We need 100,000 a year of the body that separates two neighbouring poles of a 690 V switch. Datum: left pole plane x = 0 and the shaft axis, y forward, z up, mm. The right pole plane is x = 37.5.

- Terminals 2.5 thick lie centred on both planes and leave at top and bottom, 15 wide about y = 0. At z = 33.75 the upper ones have a notch of radius 5.2 round the stud and, opposite, an ear 5 wide out to y = −12.5. The lower ones are the same, turned 180° about the shaft. Locate the left ones; only clamp the right ones.
- The left neighbour ends at x = −1.25, with sockets 9.1 × 7.4 deep round the studs. The right neighbour starts at x = 36.4, with spigots 8.8 × 7 long.
- Earthed M4 studs in 5.2 sleeves pass at (10, 33.75) and (−10, −33.75).
- Each pole's rotor has a barrel 28 diameter × 26.7 long, centred on its plane, and 26 journals beyond. Its blades sweep a radius of 25.9. It must centre itself on its terminals.
- Arc chutes 26.2 wide plug in front-top and rear-bottom at each pole. The upper ones sit on a saddle of radius 17 round the shaft, which runs off forward in a 45° ramp. Their spring clips snap into the mouth's roof with a hump of radius 3 about (−0.57, 25.34). The lower ones are turned 180° about the shaft.

Arcs burn on both sides. The blades must be visible from the front.

Two half-chambers share one web, so a single moulding insulates between poles and carries both rotors. BMC withstands the heat, and compression moulding along the shaft forms both sides without undercuts.

The journal bore is 26.4 mm at the web's middle and widens by 1° a side toward each pole. Ledges 13.55 mm from each pole plane leave the barrel 0.2 mm of float at each end. Chute mouths are 26.8 mm wide, which leaves 10.7 mm of web between neighbouring mouths.

The left face has terminal seats 2.35 mm deep, so 2.5 mm copper stands 0.15 mm proud and gets clamped; the right face is flat there. Spigots on the left and sockets on the right carry the stud bores across the seams. Pockets core the thick bars above and below the contact rooms. Windows 12 mm wide show the blades.

The model, in CadQuery:

```python
"""Inner housing, modelled with x forward, y up and z along the shaft from the left pole plane."""

from math import radians, sqrt, tan
import cadquery as cq

PITCH = 37.5
SPAN = 117
DRAFT, FIT, PLAY = 0.6, 0.1, 0.2  # degrees; a side, at rest and running
HOUSING_D = 35
HOUSING_H = 80
HOUSING_R = 2.5
WALL, SADDLE_R, BORE_DRAFT = 3, 17, 1
WINDOW_W, WINDOW_H, WINDOW_R, MOUTH_W = 12, 55, 0.8, 26.8
BAR_FRONT, BAR_R = 16.5, 4  # the rounded bar over each chute's mouth
BAR_H = (HOUSING_H - WINDOW_H) / 2
BAR_Z = (HOUSING_H - BAR_H) / 2
BAR_POCKET, BAR_POCKET_Y, BAR_POCKET_DEPTH = (9, 5.5, 1.5), -2, 16
SPIGOT_D, SOCKET_D, SPIGOT_L = 8.8, 9.1, 7  # they carry each stud's bore across the seam
STUD_Y = 10
STUD_Z = BAR_Z
STUDS = [(STUD_Y, STUD_Z), (-STUD_Y, -STUD_Z)]
SLEEVE_HOLE = 5.4
TERMINAL_W, TERMINAL_T, TERMINAL_IN, TERMINAL_R = 15, 2.5, 17, 1.25
NOSE, NOSE_HEEL = [(11, 20.5), (12, 26)], 1  # the blades' tips leave it last, and it leads the arc to the plates
KEY_R, EAR_L, EAR_W = 5.2, 5, 5  # a notch round the stud's boss and an ear opposite take the lug's torque and pull
NIP = 0.15  # the terminals stand proud of their seats, so that the studs clamp them
ROTOR_R = 14
JOURNAL_R = 13
BARREL_L, END_FLOAT = 26.7, 0.2  # each carrier centres itself on its terminals, between two ledges
PLATE_T = 1
PLATE_OUT = 39
PLATE_ANGLES = (54, 48, 42, 36, 30)
CLIP_T = 0.6
CLIP_R = 2.4
CLIP_FORM = [17.8, (112, CLIP_R), 10.6, (-85, CLIP_R), 2]


def plate_place(angle):
    """A splitter plate's middle plane, its horns toward the shaft."""
    return (
        cq.Location((0, 0, 0), (1, 0, 0), angle)
        * cq.Location((0, PLATE_OUT, 0))
        * cq.Location((0, 0, 0), (0, 0, 1), 180)
    )


CLIP_PLACE = plate_place(PLATE_ANGLES[0]) * cq.Location((0, 0, PLATE_T / 2))


def clip_hump():
    """The centre of the clip's second bend. The clip is placed with y forward and z up; these become the model's x and y."""
    flat, (angle, radius), rise = CLIP_FORM[:3]
    middle_r = radius + CLIP_T / 2
    centre = (
        CLIP_PLACE
        * cq.Location((0, flat, CLIP_T / 2 + middle_r))
        * cq.Location((0, 0, 0), (1, 0, 0), angle)
        * cq.Location((0, rise, -2 * middle_r))
    )
    return centre.toTuple()[0][1:]


def drafted(outline, depth, draft):
    """A prism down from the outline, narrowing with a positive draft; its corners stay sharp."""
    wire = outline.val()
    end = wire.offset2D(-depth * tan(radians(draft)), "intersection")[0]
    return cq.Workplane(obj=cq.Solid.makeLoft([wire, end.moved(cq.Location((0, 0, -depth)))]))


def stud_cones(z, radius, depth, draft):
    """A cone down from z at each stud, narrowing with a positive draft."""
    end_radius = radius - depth * tan(radians(draft))
    cone = cq.Solid.makeCone(radius, end_radius, depth, cq.Vector(0, 0, z), cq.Vector(0, 0, -1))
    return cq.Workplane("XY").newObject([cone.moved(cq.Location((x, y, 0))) for x, y in STUDS])


def mouth_outline(z):
    """Contact room, chute's mouth and the groove for its clip, round the saddle: the bearing ring and its ramp."""
    back, front = WALL - HOUSING_D / 2, BAR_FRONT + BAR_R
    top = WINDOW_H / 2
    bar_x = BAR_FRONT - BAR_R
    bar_top = top + BAR_H + PLAY
    ramp = SADDLE_R * sqrt(0.5)
    corner = BAR_R * sqrt(0.5)
    hump_x, hump_y = clip_hump()
    hump_r = CLIP_R + CLIP_T
    hump_half = sqrt(hump_r**2 - (top - hump_y) ** 2)
    return (
        cq.Workplane("XY", origin=(0, 0, z))
        .moveTo(back, sqrt(SADDLE_R**2 - back**2))
        .threePointArc((0, SADDLE_R), (ramp, ramp))
        .lineTo(front, 2 * ramp - front)
        .lineTo(front, HOUSING_H)
        .lineTo(bar_x, HOUSING_H)
        .lineTo(bar_x, bar_top)
        .threePointArc((bar_x + corner, bar_top - BAR_R + corner), (BAR_FRONT, bar_top - BAR_R))
        .lineTo(BAR_FRONT, top + BAR_R)
        .threePointArc((bar_x + corner, top + BAR_R - corner), (bar_x, top))
        .lineTo(hump_x + hump_half, top)
        .threePointArc((hump_x, hump_y + hump_r), (hump_x - hump_half, top))
        .lineTo(back, top)
        .close()
    )


def terminal():
    half = TERMINAL_W / 2
    bottom = cq.Workplane("XY", origin=(0, 0, -TERMINAL_T / 2))
    ear = bottom.center(-half, BAR_Z).rect(2 * EAR_L, EAR_W).extrude(TERMINAL_T)
    key = bottom.center(*STUDS[0]).circle(KEY_R).extrude(TERMINAL_T)
    return (
        bottom.polyline([
            (-half, TERMINAL_IN), (NOSE_HEEL, TERMINAL_IN), *NOSE,
            (half, NOSE[1][1]), (half, SPAN / 2), (-half, SPAN / 2),
        ])
        .close()
        .extrude(TERMINAL_T)
        .union(ear)
        .cut(key)
        .edges("|Z")
        .fillet(TERMINAL_R)
    )


def half_chamber(seated):
    """Half a pole's room, from the pole's middle (z = 0) to the web. One half seats the terminals, the other clamps them."""
    start = NIP - TERMINAL_T / 2 if seated else TERMINAL_T / 2
    length = PITCH / 2 - start
    seam = cq.Workplane("XY", origin=(0, 0, start))

    half = drafted(
        cq.Workplane("XY", origin=(0, 0, PITCH / 2))
        .rect(HOUSING_D - 2 * HOUSING_R, HOUSING_H - 2 * HOUSING_R)
        .offset2D(HOUSING_R),
        length,
        DRAFT,
    )

    # the journal's bore, narrowest in the web
    flare = length * tan(radians(BORE_DRAFT))
    half = half.cut(seam.circle(JOURNAL_R + PLAY + flare).extrude(length, taper=BORE_DRAFT))

    # the barrel's room, down to its ledge
    half = half.cut(
        seam.circle(ROTOR_R + PLAY + flare).extrude(BARREL_L / 2 + END_FLOAT - start, taper=BORE_DRAFT)
    )

    mouth = drafted(mouth_outline(MOUTH_W / 2), PITCH / 2, -DRAFT)
    half = half.cut(mouth).cut(mouth.rotate((0, 0, 0), (0, 0, 1), 180))

    window_half = WINDOW_H / 2 + 1.5 * PLAY
    window_top = window_half - (WINDOW_W / 2 - start) * tan(radians(DRAFT))
    window = (
        cq.Workplane("YZ", origin=(-HOUSING_D, 0, 0))
        .polyline([
            (-window_half, start), (window_half, start),
            (window_top, WINDOW_W / 2), (-window_top, WINDOW_W / 2),
        ])
        .close()
        .extrude(2 * HOUSING_D)
        .edges("|X and >Z")
        .fillet(WINDOW_R)
    )
    half = half.cut(window)

    pocket_w, pocket_h, pocket_r = BAR_POCKET
    half = half.cut(
        seam.pushPoints([(BAR_POCKET_Y, BAR_Z), (-BAR_POCKET_Y, -BAR_Z)])
        .rect(pocket_w - 2 * pocket_r, pocket_h - 2 * pocket_r)
        .offset2D(pocket_r)
        .extrude(BAR_POCKET_DEPTH - start, taper=DRAFT)
    )

    if seated:
        seat = (
            terminal()
            .faces(">Z")
            .wires()
            .toPending()
            .offset2D(FIT)
            .extrude(NIP - TERMINAL_T, combine=False)
        )
        half = half.cut(seat).cut(seat.rotate((0, 0, 0), (0, 0, 1), 180))
        half = half.union(stud_cones(start, SPIGOT_D / 2, SPIGOT_L, DRAFT))
    else:
        half = half.cut(
            seam.pushPoints(STUDS).circle(SOCKET_D / 2).extrude(SPIGOT_L + 2 * PLAY, taper=DRAFT)
        )

    return half.cut(stud_cones(PITCH / 2, SLEEVE_HOLE / 2, PITCH, -DRAFT))


seated = half_chamber(True)
clamping = half_chamber(False).mirror("XY", (0, 0, PITCH / 2))

result = seated.union(clamping)
```
